A hand-held air valve blows out through a silencer, and the silencer needs a mount on the valve's outer face. Datum: the middle of that face.

- Valve face: 44 mm wide, 90 mm high. The exhaust hole, 4 mm, is 27 mm above the middle. A 2 mm vent, 27 mm below, must stay open to the air.
- Four M4 x 50 screws, at ±15 across and ±35 up, pass through the 32 mm thick valve into its carrier and should hold this piece too. The carrier's threads are 10 mm deep.
- Silencer: plastic elbow with a G1/4 stud 8 mm long. Its body is 36 mm in diameter and hangs down, its axis 27 mm out from the mount and its end 45 mm below the datum. Shield its inner edge from knocks from below.
- 150 a year.

The silencer's stud needs 8 mm of thread, so the plate is 9 mm thick and tapped G1/4 right through, straight over the exhaust hole. The same thickness suits the screws: 50 - 9 - 32 leaves 9 mm in the carrier's 10 mm threads. A 4.5 mm hole over the lower vent keeps it open.

At the bottom the plate turns out into a foot, 6 mm thick and reaching 15 mm from its face. It passes 2 mm below the silencer's end and covers its inner 6 mm, so a basket rim that comes up close to the valve meets metal first. The outer part stays exposed.

The L-shaped outline is milled from 6061 in one piece, 44 mm wide like the valve. An 8.5 mm radius in the corner stiffens the foot. Black anodising finishes it.

The model, in CadQuery:

```python
"""Exhaust plate. The datum, the middle of the valve's outer face, is at (-44, 0, 0); -X points out from the valve and +Z up."""

import cadquery as cq

SIDES = (-1, 1)
M4_CLEAR = 4.5
G14_D = 13.157

HANDLE_HALF = 22
VALVE_HALF = 45
VALVE_LEFT = -44
VALVE_SCREWS = [(s * 15, k * 35) for s in SIDES for k in SIDES]
VENT_Z = 27
EXHAUST_LEFT, EXHAUST_TOE, EXHAUST_SOLE, EXHAUST_FOOT = -53, -68, -53, -47  # the foot guards the silencer
EXHAUST_PLATE = [(VALVE_LEFT, EXHAUST_SOLE, 1), (VALVE_LEFT, VALVE_HALF, 1), (EXHAUST_LEFT, VALVE_HALF, 4), (EXHAUST_LEFT, EXHAUST_FOOT, 8.5),
                 (EXHAUST_TOE, EXHAUST_FOOT, 2), (EXHAUST_TOE, EXHAUST_SOLE, 2)]
EXHAUST_T = VALVE_LEFT - EXHAUST_LEFT

piece = (
    cq.Workplane("XZ")
    .polyline([(x, z) for x, z, radius in EXHAUST_PLATE])
    .close()
    .extrude(HANDLE_HALF, both=True)
)
for x, z, radius in EXHAUST_PLATE:
    piece = piece.edges("|Y").edges(cq.selectors.NearestToPointSelector((x, 0, z))).fillet(radius)

valve_face = cq.Workplane("YZ", origin=(VALVE_LEFT, 0, 0))
vent = valve_face.center(0, VENT_Z).circle(G14_D / 2).extrude(-EXHAUST_T)
screws = valve_face.pushPoints([*VALVE_SCREWS, (0, -VENT_Z)]).circle(M4_CLEAR / 2).extrude(-EXHAUST_T)

result = piece.cut(vent).cut(screws)
```
